A robot's head holds a face display and, above it, a camera that looks straight up. Both need one firm support, since the camera is calibrated once and must not shift.

Zero is the middle of the neck plate's top face. That plate is 68 mm wide and 40 mm deep, with two M6 threads 25 mm to each side and 8 mm behind the middle. The display weighs 210 g. Its back is upright, 57 mm ahead of zero, and centred 77 mm below it, with M3 threads on 120 x 90 mm; its lead leaves from the back, near the middle. The camera is 46 mm square and weighs 60 g. Its axis is 30 mm ahead of zero, and its base has two M3 threads 17 mm to each side, 36 mm ahead of zero.

The robot brakes from walking pace, indoors. 150 a year.

One piece for both devices keeps their places fixed to each other. A single right-angle bend does it, so I use 1.9 mm aluminium 5052-H32, laser cut and bent with a 2 mm inside radius.

The top lies on the neck plate, is 72 mm wide and has two 6.6 mm holes for the M6 screws. It runs forward past the plate's edge at 20 mm. The camera's two 3.4 mm holes are 36 mm ahead, so its screws go in from below, clear of the plate.

The upright face widens to 140 mm and reaches 132 mm down, 10 mm past the display's holes at the sides and below. A 90 x 70 mm window in it saves weight and lets the display's lead through.

At the plate's edge the two devices bend the sheet by about 90 N mm. On 72 x 1.9 mm that is 2 N/mm², so braking won't set it.

CAD program (build123d, mm):

```python
"""Head bracket. Holds the face display on its front, and the vision unit (the camera) on its top.

Heights count from the floor: the middle of the neck plate's top face is at (0, 0, 1505). Ahead is -y.
"""

from build123d import *

SIDES = LEFT, RIGHT = (-1, 1)  # along x
CUT = Mode.SUBTRACT
THIN = 1.9
SHEET = 3.04
THIN_BEND = 2
SHEET_BEND = 4
CLEAR = {3: 3.4, 4: 4.5, 5: 5.5, 6: 6.6, 8: 8.5}
CAMERA_Y = -30
NECK_TOP = 1505
NECK_PLATE = (68, 40)
NECK_SCREWS = (25, 8)
DISPLAY, DISPLAY_HOLES, DISPLAY_Y, DISPLAY_Z = (174, 136, 6), (120, 90), -63, 1428
VISION_HOLES = 34
BRACKET_Y = DISPLAY_Y + DISPLAY[2]


def facing(at, way):
    return Plane(at, z_dir=way).location


def mirrored(points):
    return [*points, *((-p[0], *p[1:]) for p in reversed(points))]


def corners(x, y):
    return [(a * x, b * y) for a in SIDES for b in SIDES]


def pair(x, y):
    return [(side * x, y) for side in SIDES]


def rounded(points, radius=None):
    """A polygon with round corners; a point may bring a radius of its own."""
    face = Face(Wire.make_polygon([p[:2] for p in points]))
    for p in points:
        if r := p[2] if len(p) > 2 else radius:
            face = face.fillet_2d(r, [face.vertices().sort_by_distance((*p[:2], 0))[0]])
    return face if face.normal_at().Z > 0 else -face


def folded(line, thickness=SHEET, radius=SHEET_BEND):
    """The section of a bent sheet, from the corners of its middle line."""
    line = [Vector(p) for p in line]
    runs = [(b - a).normalized() for a, b in zip(line, line[1:])]
    edges = {}
    for way in SIDES:
        edges[way] = []
        for at, a, b in zip(line, [runs[0], *runs], [*runs, runs[-1]]):
            at += Vector(-a.Y - b.Y, a.X + b.X) * (way * thickness / 2 / (1 + a.dot(b)))
            turn = a.cross(b).Z * way
            edges[way].append((at.X, at.Y, 0 if abs(turn) < 1e-9 else radius + thickness * (turn < 0)))
    return rounded(edges[1] + edges[-1][::-1])


def spun(profile):
    """The face that a round piece is revolved from, as (diameter, height) corners."""
    return Plane.XZ * Face(Wire.make_polygon([(d / 2, z) for d, z in profile]))


def bores(places, d, depth=None):
    """Through holes in a wall, or pilot holes with a drill's point, at the seats of their screws."""
    profile = [(0, 6), (d, 6), (d, -depth), (0, -depth - 0.3 * d)] if depth else [(0, 8), (d, 8), (d, -12), (0, -12)]
    return [place * Solid.revolve(spun(profile), 360, Axis.Z) for place in places]


DISPLAY_SCREWS = [(x, DISPLAY_Z + z) for x, z in corners(DISPLAY_HOLES[0] / 2, DISPLAY_HOLES[1] / 2)]


def vision_screws():
    return pair(VISION_HOLES / 2, CAMERA_Y - 6)


y, top, low = BRACKET_Y + THIN / 2, NECK_TOP + THIN / 2, DISPLAY_Z - DISPLAY_HOLES[1] / 2 - 10
half, narrow = DISPLAY_HOLES[0] / 2 + 10, NECK_PLATE[0] / 2 + 2
with BuildPart() as bracket:
    extrude(Plane.YZ * folded([(y, low), (y, top), (NECK_PLATE[1] / 2, top)], THIN, THIN_BEND), half, both=True)
    with BuildSketch(Plane.XZ):
        add(rounded(mirrored([(half, low, 6), (half, NECK_TOP - 16, 6), (narrow, NECK_TOP - 16, 2), (narrow, NECK_TOP + 10, 0)])))
        with Locations((0, DISPLAY_Z)):
            RectangleRounded(90, 70, 10, mode=CUT)
    extrude(amount=100, both=True, mode=Mode.INTERSECT)
    add(bores([facing((x, y, z), (0, 1, 0)) for x, z in DISPLAY_SCREWS], CLEAR[3]), mode=CUT)
    add(bores([Pos(*at, top) for at in pair(*NECK_SCREWS)], CLEAR[6]) + bores([Pos(*at, top) for at in vision_screws()], CLEAR[3]), mode=CUT)

result = bracket.part
```
